- Surrounds the tip of a padlock's short shackle leg, so that the shackle can't swing. An inspector's key draws it down.
- Datum: the leg's axis; z = 0 at the case's underside.
- Leg: 3 mm wire, its tip at z 34.8 when closed. It also lifts 3.3 mm to open by code, and must then clear the collar.
- Case: bore 6.45 mm up to the top at z 33.5. On the +x side a slot 4.9 mm wide reaches x 5.8, from z 14.8 to 28.8.
- Cam below: 7.6 mm in diameter, top at z 23.3. Its groove is 2.4 mm high and 1.4 mm deep, centred near z 20.7 on the +x side, and moves its follower down 3.3 mm. Allow 3.5.
- A thumb may press down with 100 N; a struck bow drives the leg down.
- Outdoors: rain falls into it. 500,000 a year.

Leg and collar must part in two ways: the leg rises 3.3 mm, or the collar sinks 3.3 mm. With its top at z 37.3 the collar covers 2.5 mm of the leg, and 0.8 mm is left over either way.

It is 6.2 mm in diameter, with a 3.8 mm bore 3 mm deep. The bore's floor lies 0.5 mm under the tip and stops the leg when the bow is struck. A 2 mm hole through the floor lets rain out.

The cam fills the space beneath, so a tail runs down beside it, 1.6 mm thick and 4.6 mm wide. The tail keeps the collar from turning and carries a 2.2 mm pin for the groove. Pressed with 100 N, it sees about 85 MPa, mostly in bending.

Collar, tail and pin are one zinc casting, nickel plated against weather. The die parts through the collar's axis, the tail and the pin, and a single side core forms bore and drain.

The part in CadQuery (millimetres):

```python
"""Collar."""

import math

import cadquery as cq

PLAY = 0.2
DRAFT = 1
POCKET_DRAFT = 2
CAST_R = 0.3
PLUG_D = 8
PLUG_TOP = 12
CAM_D = 7.6
CAM_CORE_D = 4.8
CAM_H = 8.5
FOOT_H = 2.6
CAM_LAND = 1.5
STROKE = 3.5
PIN_D = 2.2
CAM_Z = PLUG_TOP + PLAY + FOOT_H
PIN_Z = CAM_Z + CAM_H - CAM_LAND - PIN_D / 2
COLLAR_D, COLLAR_TOP, COLLAR_BORE = 6.2, 37.3, 3.8
COLLAR_DEPTH = 3
DRAIN_D = 2
TAIL_T, TAIL_W, BRIDGE_T = 1.6, 4.6, 1.6
COLLAR_Z = CAM_Z + CAM_H + STROKE + PLAY
TAIL_R, TAIL_Z = CAM_D / 2 + PLAY, PIN_Z - PIN_D


def drafted_ends(z0, z1):
    """Trims a piece that is cast on its side: its ends fall away from the parting."""
    fall = PLUG_D * math.tan(math.radians(DRAFT))
    return (
        cq.Workplane("YZ", origin=(-PLUG_D, 0, 0))
        .polyline([
            (0, z0), (PLUG_D, z0 + fall), (PLUG_D, z1 - fall),
            (0, z1), (-PLUG_D, z1 - fall), (-PLUG_D, z0 + fall),
        ])
        .close()
        .extrude(2 * PLUG_D)
    )


def collar_bore():
    """Its floor stops the short leg when the bow is struck, and rain runs out through the core's hole"""
    floor, bottom = COLLAR_TOP - COLLAR_DEPTH, COLLAR_Z - 1
    floor_r = COLLAR_BORE / 2 - COLLAR_DEPTH * math.tan(math.radians(POCKET_DRAFT))
    drain_r = DRAIN_D / 2 - (floor - bottom) * math.tan(math.radians(DRAFT))
    return (
        cq.Workplane("XZ")
        .polyline([
            (0, bottom), (drain_r, bottom), (DRAIN_D / 2, floor),
            (floor_r, floor), (COLLAR_BORE / 2, COLLAR_TOP), (0, COLLAR_TOP),
        ])
        .close()
        .revolve(360, (0, 0, 0), (0, 1, 0))
    )


collar = (
    cq.Workplane("XY", origin=(0, 0, COLLAR_Z))
    .circle(COLLAR_D / 2)
    .extrude(COLLAR_TOP - COLLAR_Z)
    .intersect(drafted_ends(COLLAR_Z, COLLAR_TOP + 1))
)

# the tail keeps it from turning, and carries the follower pin
x0, x1, z1 = TAIL_R, TAIL_R + TAIL_T, COLLAR_Z + BRIDGE_T
tail = (
    cq.Sketch()
    .polygon([
        (0, COLLAR_Z), (x0, COLLAR_Z), (x0, TAIL_Z), (x1, TAIL_Z),
        (x1, z1), (0, z1), (0, COLLAR_Z),
    ])
    .vertices("not <X")
    .fillet(CAST_R)
)
half_tail = cq.Workplane("XZ").placeSketch(tail).extrude(TAIL_W / 2, taper=DRAFT)
pin = (
    cq.Workplane("YZ", origin=(CAM_CORE_D / 2 + PLAY, 0, 0))
    .center(0, PIN_Z)
    .circle(PIN_D / 2)
    .extrude(TAIL_R - CAM_CORE_D / 2)
)

collar = (
    collar.union(half_tail)
    .union(half_tail.mirror("XZ"))
    .union(pin)
    .cut(collar_bore())
    .edges(">Z")
    .fillet(CAST_R)
)

result = collar
```
